A welding hose is strapped into a nylon saddle on the side of an aluminium slide housing. Please put something between the two that keeps welding current out of the slide should the hose's cover wear through.

The saddle's foot is 22 x 34 mm. Two M3 x 12 screws hold it, on its long centre line and 7 mm either side of its middle; their heads seat 3 mm above the foot. They go into threads in the housing's wall, which is 7.7 mm thick, with a moving saddle right behind it, so no screw may come through. We want at least 6 mm of thread engaged. The hose gets warm and spatter lands here. One per carriage, 300 a year.

Phenolic laminate insulates, stands the warmth of the hose and does not creep away under the screws as a soft plastic would. The pad is a flat plate milled from it.

The screws settle its thickness. Of their 12 mm, 3 mm lie in the nylon saddle. A 3 mm pad leaves 6 mm in the housing: the thread that is asked for, with 1.7 mm of wall still in front of the tips. A thicker pad would cost thread, and one under 1.3 mm would let the screws come through the wall.

The outline matches the saddle's foot, 22 x 34 mm, with 2 mm corner rounds. Two 3.4 mm holes pass the screws.

The pad alone does not keep the current out, because the steel screws bridge it. The hose lies right over their heads, in a groove whose floor is 6 mm above the saddle's foot. The heads seat at 3 mm and are 1.65 mm high, so open wells would leave only 1.35 mm of air between them and a worn hose, which a bare strand or a bead of spatter can cross. Once the screws are tight, both 6 mm wells are therefore filled flush with insulating epoxy, which sets before the hose is strapped in. That puts 1.35 mm of solid epoxy over each head, ample for the 100 V or so of a welding source. The saddle's slot for the strap runs between the wells and cuts 1 mm into each, so the epoxy must be a stiff paste that does not run, and a greased strip of the strap's size keeps the slot open until it has set. To take the saddle off again, the epoxy must first be dug out of the wells. The model shows only the pad, without this epoxy.

The model, in FreeCAD:

```python
"""Hose pad."""

import FreeCAD as App
import Part
from FreeCAD import Vector

X = Vector(1, 0, 0)
CLEARANCE = {3: 3.4, 4: 4.5, 5: 5.5, 6: 6.6, 8: 9}
SLIDE_T = 28
HOSE_MIDDLE = 12
HOSE_PAD = 3
HOSE_SIZE = (22, 34)
HOSE_SCREWS = [(-SLIDE_T / 2, HOSE_MIDDLE + z) for z in (-7, 7)]  # steel, so their heads are sealed under epoxy in the saddle's wells


def block(x, y, z):
    """A box between two values on each axis."""
    return Part.makeBox(x[1] - x[0], y[1] - y[0], z[1] - z[0], Vector(x[0], y[0], z[0]))


def both(size):
    return -size / 2, size / 2


def drilled(shape, points, normal, d, depth):
    return shape.cut([Part.makeCylinder(d / 2, depth, Vector(*p), normal * -1) for p in points])


def hose_block(height):
    pad = block((0, height), *map(both, HOSE_SIZE))
    pad = pad.makeFillet(2, [e for e in pad.Edges if e.BoundBox.XLength > height / 2])
    return drilled(pad, [(height, 0, z - HOSE_MIDDLE) for _, z in HOSE_SCREWS], X, CLEARANCE[3], height)


result = hose_block(HOSE_PAD)
Part.show(result)
```
